On a small tracked robot, the undriven wheel of each track turns on a plain bush. This part holds wheel and bush together. Sizes are in mm from the wheel's seating face, z outward.

- Wheel: 8 thick with a 2 plate outside it, held by four M3 screws on a 16 circle that reach 6 into this part.
- Bush: 10.03 outside diameter, pressed in from the inner end, with a flange 14 across and 2 thick. It is 25 long with the flange, so its free end stands 10.3 out of the seating face and centres the wheel, whose bore is 10.1.
- A fixed washer has its face at z −14.9. The flange must run 0.2 from it.
- Radial load: up to 150 N at z 4; speed 265 rpm.
- Used outdoors on dry ground.
- 300 a year.

The length follows from the washer: 14.9 less the 2 mm flange and 0.2 mm of running gap leaves 12.7 mm.

I turn the hub from 6061-T6 bar and ream the bore to 10 mm, which gives the bush 0.03 mm of interference. Bore and wheel face must be square to each other or the wheel wobbles, and turning suits that. Anodising protects the outside.

The outside diameter is 22 mm. Screws on a 16 mm circle then have 1.5 mm of metal on each side, toward the bore and toward the rim. Their tapping holes run right through, so chips fall out, while the threads stop at 7.5 mm, enough for the 6 mm that the screws reach. Rim and bore have 0.5 mm chamfers, and the one at the bore's mouth also guides the bush in.

The part in build123d (millimetres):

```python
"""Idler hub."""

import math
from build123d import *

WHEEL_BOLT_CIRCLE = 16
M3_PITCH = 0.5
HUB_D = 22
HUB_CHAMFER = 0.5
HUB_THREAD = 7.5
IDLER_HUB_LENGTH = 12.7
BUSH_SEAT = 10
TOP = (Align.CENTER, Align.CENTER, Align.MAX)


def bolt_circle(diameter):
    """Four places at 45 degrees to the axes."""
    return [(diameter / 2 * math.cos(a), diameter / 2 * math.sin(a)) for a in map(math.radians, range(45, 360, 90))]


with BuildPart() as hub:
    Cylinder(HUB_D / 2, IDLER_HUB_LENGTH, align=TOP)
    Hole(BUSH_SEAT / 2)
    chamfer(hub.edges().filter_by(GeomType.CIRCLE), HUB_CHAMFER)
    with Locations(*bolt_circle(WHEEL_BOLT_CIRCLE)):
        Cylinder(3 / 2, HUB_THREAD, align=TOP, mode=Mode.SUBTRACT)
        Hole((3 - M3_PITCH) / 2)

result = hub.part
```
